Design the fixed column that guides a wafer robot's lift, and holds it raised for service. It stands on a base 360 mm wide. Heights are from its foot, depths from the rails' mounting face.

- Two 20 mm rails, 520 long, 116 apart, mid height 300, each with nine M5 screws at 60 pitch. One rail needs a datum edge.
- A ball screw on the middle line, 8 in front of that face. Its two supports are 60 wide, seat 25 behind the screw's axis, and sit at heights 56.5 and 549.
- On each side, 149.5 from the middle, three 20 mm connectors at the back. Four lines, up to 5 mm thick, rise there and leave forward at 494.
- A 25 mm exhaust hose at the back, at 110.
- On each side, a rib 112 from the middle and a gusset 124.3 from it brace the column's front. M6 screws from behind hold the rib at 28 and 54, and the gusset at 42, 130 and 175.
- With the lift fully raised, its carriage has its underside at 320, 30 to 50 in front of the rails' face.

The lift tips the column with 88 N·m; the screw pushes up to 2,100 N. The arm sweeps over at 592, and a 6 mm cap must fit below it. Clean, dry air; 200 a year.

One milled plate carries rails, screw and cables, so both rails share a face cut in one set-up. I use 6061, 360 wide, 574 high and 32 thick.

The supports seat 17 behind the rails' face, which sets the groove's depth. It is 64 wide, 2 clear on each side, and leaves 15 mm of metal for M6 threads.

The lines run in two bays, 80 wide and 24 deep, open at the back for wiring. Their 8 mm floors have a 30 x 24 window for each cable loop. Between groove and bay, a full-thickness strip 56 wide backs each rail. Counting only full-thickness metal, I is 371,000 mm⁴, and 88 N·m gives 88,000 x 16 / 371,000 = 4 MPa. Stiffness governs, not strength.

Two pins locate one rail. Four M8 threads in the foot take bolts from below. A 22 mm hole joins groove and exhaust, and a 10.2 mm hole takes a bar that props the raised lift.

CAD program (build123d, mm):

```python
"""Column. The solid's foot lies at z = 0, but the constants give heights from the base's underside, 20 lower.
x runs forward from the robot's turn axis, so the rails' face lies at x = -152."""

from types import SimpleNamespace as Sizes
from build123d import *

PITCH = {2.5: 0.45, 3: 0.5, 4: 0.7, 5: 0.8, 6: 1, 8: 1.25}  # ISO 261 coarse
CLEAR = {2.5: 2.9, 3: 3.4, 4: 4.5, 5: 5.5, 6: 6.6, 8: 9, 10: 11}  # ISO 273 medium
PIN_GRIP = 0.02
CORNER = 8.5  # inside corners of deep pockets
BASE_T = 20
HALF_W = 180
COL_BACK, COL_FACE, COL_TOP = -184, -152, 594
CHANNEL_W, CHANNEL_X = 64, -169  # groove for the ball screw
BAY_Y, BAY_Z, BAY_X = (88, 168), (24, 570), -160  # cable bays in the column's back
BAY_MID = sum(BAY_Y) / 2
EXHAUST = Sizes(z=130, bore=22, hose=25, holes=44)  # the mounter draws air out of the lift's casing here
RIB_Y, RIB_T, RIB_TOP = 112, 12, 85  # the top leaves the lift's buffers 10 of stroke
CASING_Y = RIB_Y + RIB_T / 2
GUSSET_Y = CASING_Y + 6.3
BAND_Y = 149.5
BAND_TOP = 546
LANE = 6
LOOP_CLIP_Z = 470
FLAT = Sizes(t=5, lines=(4, 5, 5, 5), edge=135.5, clip_z=450, end=8, out=5)
MAIN_EARTH = (-68, 62)
EARTH_Y, EARTH_Z = 97, {"socket": 88, "loop": 100, "panel": 112}  # in the bays each earth lead has its own screw in the column
WINDOW_Z, LOOP_WINDOW = 514, (30, 24, 6)  # the loops leave the bays here
LOW_PORT, LOW_PORT_D = (97, 33), 14  # the lift motor's cables leave the bays here
RAIL_Y = 58
RAIL_Z = 320
RAIL_PITCH = 60
RAIL_W = 20
DATUM_PIN, DATUM_Z, DATUM_OUT = 4, (110, 530), (3.5, 6)  # the front rail and its blocks are pushed against two pins each; how far these stand out
PROP, PROP_D = (40, 325), 10.2  # a 10 mm bar through the column props the raised body while its belt is slack
SCREW_Z = 91
SCREW_L = 474
CLIP = Sizes(r=3.7, grip=0.3, wall=1.1, width=8, arm=10.5, post=40, at=(30, -22.5))  # nylon P-clips, with a tight seat for each line
DOWN = (Align.CENTER, Align.CENTER, Align.MAX)
WAYS = {"+X": (1, 0, 0), "-X": (-1, 0, 0), "+Y": (0, 1, 0), "-Y": (0, -1, 0), "+Z": (0, 0, 1), "-Z": (0, 0, -1)}


def grid(a, b, x=0, y=0):
    return [(x + i * a / 2, y + j * b / 2) for i in (-1, 1) for j in (-1, 1)]


def pair(points):
    """Points (x, y) on both sides of the middle plane."""
    return [(x, s * y) for s in (-1, 1) for x, y in points]


def across(points):
    """Points (y, z) on both sides of the middle plane."""
    return [(s * y, z) for s in (-1, 1) for y, z in points]


def on(face, level, points, z0=0):
    """Places on a face, their z pointing out of it. Points hold the other two coordinates; z0 is the height of the piece's origin."""
    spots = [{"X": (level, a, b - z0), "Y": (a, level, b - z0), "Z": (a, b, level - z0)}[face[1]] for a, b in points]
    return [Location(Plane(p, x_dir=(0, 1, 0) if face[1] == "X" else (1, 0, 0), z_dir=WAYS[face])) for p in spots]


def drilled(spots, d, depth):
    with Locations(*spots):
        Cylinder(d / 2, depth, align=DOWN, mode=Mode.SUBTRACT)


def tapped(spots, m, depth):
    """A blind thread; the tap drill goes three pitches deeper."""
    drilled(spots, m, depth)
    drilled(spots, round(m - PITCH[m], 1), depth + 3 * PITCH[m])


def rounded(x, y, r=0):
    """A rectangle between two x and two y, with round corners."""
    with BuildSketch() as plan:
        Rectangle(abs(x[1] - x[0]), abs(y[1] - y[0]))
        if r:
            fillet(plan.vertices(), r)
    return Pos(sum(x) / 2, sum(y) / 2) * plan.sketch


def crosswise(x, z0=0):
    """A sketch plane in which (y, z) of the robot hold, for a piece whose origin lies at height z0."""
    return Plane((x, 0, -z0), x_dir=(0, 1, 0), z_dir=(1, 0, 0))


COLUMN_BOLTS = pair([((COL_BACK + COL_FACE) / 2, y) for y in (44, 72)])
RIB_SCREWS_Z = (48, 74)
GUSSET_SCREWS_Z = (62, 150, 195)
RAIL_HOLES = across([(RAIL_Y, RAIL_Z + RAIL_PITCH * k) for k in range(-4, 5)])
FIXED_Z, FLOATING_Z = SCREW_Z - 14.5, SCREW_Z + SCREW_L + 4
FIXED_HOLES, FLOATING_HOLES = grid(46, 13, 0, FIXED_Z), across([(23, FLOATING_Z)])
RAIL_PINS = [((RAIL_W + DATUM_PIN) / 2 - RAIL_Y, z) for z in DATUM_Z]
EXHAUST_HOLES = across([(EXHAUST.holes / 2, EXHAUST.z)])
CAP_SCREWS = pair([(COL_BACK + 6, 152), (COL_FACE - 5, 171)])
SIDE_SCREWS_Z = [(RIB_TOP + COL_TOP) / 2 + k * 215 for k in (-1, 0, 1)]
SIDE_SCREWS_Y = CASING_Y - 12
BAY_SCREWS = [(y, z) for y in (-45.5, 45.5) for z in (60, 300, 555)]
BAND_HOLES, LOOP_CLIP_Y = (-6.5, 6.5), BAND_Y - 1.5 * LANE - CLIP.arm
BAND_SCREW_Z = BAND_TOP - 8
FRAME_EARTHS = [*((-EARTH_Y, z) for z in EARTH_Z.values()), (EARTH_Y, EARTH_Z["panel"])]

height = COL_TOP - BASE_T
with BuildPart() as column:
    extrude(rounded((COL_BACK, COL_FACE), (-HALF_W, HALF_W)), height)
    chamfer(column.edges().filter_by(Axis.Z).group_by(Axis.X)[0], 2)
    extrude(rounded((CHANNEL_X, COL_FACE), (-CHANNEL_W / 2, CHANNEL_W / 2)), height, mode=Mode.SUBTRACT)
    with BuildSketch(crosswise(COL_BACK, BASE_T)):  # cable bays
        for s in (-1, 1):
            add(rounded([s * y for y in BAY_Y], BAY_Z, CORNER))
    extrude(amount=BAY_X - COL_BACK, mode=Mode.SUBTRACT)
    with BuildSketch(crosswise(COL_BACK + 12, BASE_T)):  # ways out for the cable loops
        with Locations(*across([(BAND_Y, WINDOW_Z)])):
            RectangleRounded(*LOOP_WINDOW)
    extrude(amount=COL_FACE - COL_BACK, mode=Mode.SUBTRACT)
    floor = COL_FACE - BAY_X
    drilled(on("+X", COL_FACE, across([LOW_PORT]), BASE_T), LOW_PORT_D, floor)
    drilled(on("+X", COL_FACE, across([(RIB_Y, z) for z in RIB_SCREWS_Z] + [(GUSSET_Y, z) for z in GUSSET_SCREWS_Z]), BASE_T), CLEAR[6], floor)
    drilled(on("+X", COL_FACE, across([(SIDE_SCREWS_Y, z) for z in SIDE_SCREWS_Z]), BASE_T), CLEAR[3], floor)
    drilled(on("+X", COL_FACE, across([(BAND_Y + y, BAND_SCREW_Z) for y in BAND_HOLES] + [(LOOP_CLIP_Y, z) for z in (LOOP_CLIP_Z, FLAT.clip_z)]), BASE_T), 3, floor)
    drilled(on("+X", COL_FACE, FRAME_EARTHS, BASE_T), 4, floor)
    tapped(on("-X", COL_BACK, [MAIN_EARTH], BASE_T), 6, 13)
    tapped(on("+X", COL_FACE, RAIL_HOLES, BASE_T), 5, 13)
    drilled(on("+X", COL_FACE, RAIL_PINS, BASE_T), DATUM_PIN - PIN_GRIP, 12 - DATUM_OUT[0])
    drilled(on("+X", COL_FACE, [PROP], BASE_T), PROP_D, COL_FACE - COL_BACK)
    drilled(on("+X", CHANNEL_X, [(0, EXHAUST.z)], BASE_T), EXHAUST.bore, CHANNEL_X - COL_BACK)
    tapped(on("-X", COL_BACK, EXHAUST_HOLES, BASE_T), 4, 10)
    drilled(on("+X", CHANNEL_X, FIXED_HOLES + FLOATING_HOLES, BASE_T), 6, CHANNEL_X - COL_BACK)
    tapped(on("-X", COL_BACK, across([(BAY_MID + y, z) for y, z in BAY_SCREWS]), BASE_T), 3, 8)
    tapped(on("-Z", 0, COLUMN_BOLTS), 8, 21)
    tapped(on("+Z", height, CAP_SCREWS), 3, 9)

result = column.part
```
